A feeder drive's electromagnet needs a carrier that the fitter can slide to set the air gap and then lock.

Datum: the magnet's pull line, midway through the carrier's thickness; y across, z up. It stands on a flat slideway at z -26, between side plates 47 mm apart, and must slide freely yet hardly turn. Two M5 screws a side, at z ±11, clamp it and enter 6 mm. The laminated core, 20 mm wide and 46 mm high, is welded to the front face, centred on the pull line, and pulls forward with 50 N. Two coil leads pass through a 6 mm bush at y -18, z 0. On the back, M4 screws hold three earth lugs at (y, z) -12, -19; -6, -10; and 0, -17, and a cable clip at 6, 11. The ceiling is at z 27. It all vibrates slightly, in dry air. 1,500 a year.

This is a plain block, so I cut it from 45 x 10 mm mild steel flat bar and machine only what matters. Mild steel also welds well to the core.

The sawn ends are milled to 46.95 mm, within 0.02 mm. That leaves 0.05 mm between the side plates: free to slide, too tight to turn visibly, and little for the screws to close when they clamp. The 45 mm height runs from the slideway to z 19, clear of the ceiling.

At 10 mm thick, the bar leaves 2.5 mm of steel either side of the M5 threads in its ends. They are 10.5 mm deep for 6 mm of screw. The four M4 holes for lugs and clip go right through. The bush's hole is countersunk by 0.3 mm at both the back and the front, as an edge left sharp at either could cut the bush.

The part in FreeCAD (millimetres):

```python
"""Magnet mount."""

import FreeCAD as App
import Part
from FreeCAD import Vector

M4 = (4, 3.3)
M5 = (5, 4.2)
RUN_OUT, MOUTH = 2.5, 0.3  # drilled beyond a thread; countersunk beyond it
TAP = 10.5
SIDES = (-1, 1)
BEAM_Z = 36
BEAM_W = 47
BEAM_H = 18
STRIP_PITCH = 22
MAGNET_Z = 71
MOUNT_T, MOUNT_W, MOUNT_H = 10, BEAM_W - 0.05, 45
SOLE_Z = BEAM_Z + BEAM_H / 2 - MAGNET_Z
CLIP_Y, CLIP_Z = 6, 11  # the clip's screw on the back of the mount
MOUNT_LUGS = [(-12, -19, -65), (-6, -10, 175), (0, -17, 90)]  # y, z and turn of the lugs to supply, top plate and base
OUTLET_Y = -18
OUTLET_D = 6
DOWN = Vector(0, 0, -1)


def flank(side, x, z):
    """A place on the inner face of a side plate, z pointing outward."""
    return App.Placement(Vector(x, side * BEAM_W / 2, z), App.Rotation(Vector(1, 0, 0), -90 * side))


def mount_holes(sides=SIDES):
    return [flank(s, 0, i * STRIP_PITCH / 2) for s in sides for i in (-1, 1)]


BACK_HOLES = [
    App.Placement(
        Vector(MOUNT_T / 2, y, z),
        App.Rotation(Vector(0, 1, 0), 90) * App.Rotation(Vector(0, 0, 1), turn),
    )
    for y, z, turn in [(CLIP_Y, CLIP_Z, 0), *MOUNT_LUGS]
]
OUTLET = Vector(MOUNT_T / 2, OUTLET_Y, 0)


def tapped(thread, depth):
    """The room of a tapped hole, from z = 0 down."""
    hole = Part.makeCylinder(thread[0] / 2, depth, Vector(0, 0, 0), DOWN)
    drilled = Part.makeCylinder(thread[1] / 2, depth + RUN_OUT, Vector(0, 0, 0), DOWN)
    mouth = Part.makeCone(thread[0] / 2 + MOUTH, thread[0] / 2, MOUTH, Vector(0, 0, 0), DOWN)
    return hole.fuse(drilled).fuse(mouth).removeSplitter()


side_hole, back_hole = tapped(M5, TAP), tapped(M4, MOUNT_T)

mount = Part.makeBox(MOUNT_T, MOUNT_W, MOUNT_H, Vector(-MOUNT_T / 2, -MOUNT_W / 2, SOLE_Z))
inward = Vector(-1, 0, 0)
mount = mount.cut(Part.makeCylinder(OUTLET_D / 2, MOUNT_T, OUTLET, inward))
mount = mount.cut(Part.makeCone(OUTLET_D / 2 + MOUTH, OUTLET_D / 2, MOUTH, OUTLET, inward))
outlet_front = Vector(-MOUNT_T / 2, OUTLET_Y, 0)  # countersunk too, to spare the bush
mount = mount.cut(Part.makeCone(OUTLET_D / 2 + MOUTH, OUTLET_D / 2, MOUTH, outlet_front, Vector(1, 0, 0)))
for place in mount_holes():
    mount = mount.cut(side_hole.transformed(place.toMatrix()))
for place in BACK_HOLES:
    mount = mount.cut(back_hole.transformed(place.toMatrix()))

result = mount.removeSplitter()
Part.show(result)
```
